The right half of a control cabinet's front needs a door. The opening is 690 × 280 mm; measure from its centre and back from the cabinet's face. The left half is a control panel, which this door must hold shut.

- The door turns on two upright 8 mm pins, 331 mm right and 12 mm back. Their lugs are 280.2 mm apart, with a 1.6 mm washer at each end.
- A fixed sealing lip runs round the opening, 112 mm above and below the centre, its edge 9 mm back. A sponge strip, 20 × 10 mm, goes between it and the door.
- The panel's folded catch lies at the middle of the opening, 30 mm back. The shut door must bear on it.
- A sponge strip, 3 mm thick, is stuck on the panel's edge, 4 to 16 mm back. The shut door must squeeze it by 1 mm, to seal the gap between the two.
- A lock with a 19 mm barrel, 16 mm across its flats, sits 28 mm right and 22 mm down.
- Dust and drips, daily use, 60 a year.

A shallow folded tray gives a stiff door from thin sheet and puts metal where the pins need it. I use 2 mm DC01, laser cut, folded on four sides and powder coated. It measures 342 × 276 mm, with 2 mm gaps round it.

The top, bottom and hinge flanges are 22 mm deep. The pins pass through the top and bottom ones, 12 mm behind the face, in 8.5 mm holes drilled in line. The flange at the middle is 30 mm deep, so its edge lands on the panel's catch and one lock holds both leaves. Its outside stands 2 mm from the panel's edge, so it squeezes the 3 mm strip there by 1 mm.

That flange is only 206 mm long. It stops where the 20 mm sponge strip crosses, so that strip lies flat on the door's inside. There it starts 2 mm back, ends at 12, and the lip squeezes it by 3 mm.

The lock's hole is 19.2 mm with flats 16.2 mm apart, so the barrel can't turn.

The part in build123d (millimetres):

```python
"""Door. The origin is the middle of its face, 172 mm right of the opening's centre; x points right, y down and z back into the cabinet."""

from build123d import *

SIDES = (-1, 1)
CAB_W = 740
CAB_H = 330
CAB_BORDER = 25
SHEET = 2
SHEET_R = 2
DOOR_GAP = 2
DOOR_W, DOOR_H = (CAB_W - 2 * CAB_BORDER - 3 * DOOR_GAP) / 2, CAB_H - 2 * CAB_BORDER - 2 * DOOR_GAP
DOOR_X = (DOOR_W + DOOR_GAP) / 2
DOOR_D = 22
PIVOT_IN = 12
PIN_D = 8
PIVOT_X = DOOR_X + DOOR_W / 2 - PIVOT_IN
LATCH_AT = (28, -22)
SEAL_Y = 112
RAIL_DEPTH = 30
GASKET_W = 20
MEETING_Y = SEAL_Y + (SHEET - GASKET_W) / 2  # the flanges where the leaves meet end at the gaskets


def outline(points):
    """A sketch through (x, y) or (x, y, corner radius)."""
    with BuildSketch() as sketch:
        with BuildLine():
            Polyline(*[p[:2] for p in points], close=True)
        make_face()
        for x, y, radius in (p for p in points if len(p) == 3):
            fillet(sketch.vertices().sort_by_distance((x, y, 0))[0], radius)
    return sketch.sketch


def mirrored(points):
    """A whole outline from its right half."""
    return points + [(-p[0], *p[1:]) for p in reversed(points)]


def folded_u(width, depth, thickness, radius):
    """Section of a sheet folded to a U: its back on y = 0, its legs toward +y."""
    inner = width / 2 - thickness
    return outline(mirrored([(width / 2, 0, radius + thickness), (width / 2, depth), (inner, depth), (inner, thickness, radius)]))


SHEET_CORNER = SHEET + SHEET_R


def upstand(x, way, height, length, catch=0):
    """A flange along y with its outer face at x, folded up from a sheet that lies on z = 0 toward way; its top may fold outward to a catch."""
    inner, foot, tip = x + way * SHEET, x + way * 2 * SHEET_CORNER, x - way * catch
    top = [(inner, height, SHEET_CORNER), (tip, height), (tip, height - SHEET), (x, height - SHEET, SHEET_R)] if catch else [(inner, height), (x, height)]
    with BuildPart() as flange:
        with BuildSketch(Plane.XZ):
            add(outline([(x, 0, SHEET_CORNER), (foot, 0), (foot, SHEET), (inner, SHEET, SHEET_R), *top]))
        extrude(amount=length / 2, both=True)
    return flange.part


DOOR_LEAF = (-1, RAIL_DEPTH, 0)
DOOR_PIN_HOLE = PIN_D + 0.5


def leaf_edge(meets):
    """Beyond the ends of the meeting flange and their reliefs, the face runs out flat."""
    start, end = MEETING_Y + SHEET, DOOR_H / 2 - SHEET_CORNER
    with BuildSketch() as edge:
        with Locations(*[(meets * (DOOR_W / 2 - SHEET_CORNER), side * (start + end) / 2) for side in SIDES]):
            Rectangle(2 * SHEET_CORNER, end - start)
    return edge.sketch


def leaf(cutouts, meets, height, catch):
    """A tray with four flanges, on two pins; z = 0 is its face, and its flanges stand toward +z, into the cabinet."""
    with BuildPart() as tray:
        with BuildSketch(Plane.YZ):
            add(folded_u(DOOR_H, DOOR_D, SHEET, SHEET_R))
        extrude(amount=DOOR_W / 2 - SHEET_CORNER, both=True)
        add(upstand(-meets * DOOR_W / 2, meets, DOOR_D, DOOR_H - 2 * SHEET_CORNER))
        add(upstand(meets * DOOR_W / 2, -meets, height, 2 * MEETING_Y, catch))
        extrude(leaf_edge(meets), amount=SHEET, dir=(0, 0, 1))
        extrude(cutouts, amount=SHEET, dir=(0, 0, 1), mode=Mode.SUBTRACT)
        with Locations(Location((meets * (DOOR_X - PIVOT_X), 0, PIVOT_IN), (90, 0, 0))):
            Hole(DOOR_PIN_HOLE / 2)
    return tray.part


def door_cutouts():
    with BuildSketch() as hole:
        with Locations((LATCH_AT[0] - DOOR_X, -LATCH_AT[1])):
            Circle(9.6)
            Rectangle(16.2, 20, mode=Mode.INTERSECT)  # double-D for a 19 mm lock barrel
    return hole.sketch


result = leaf(door_cutouts(), *DOOR_LEAF)
```
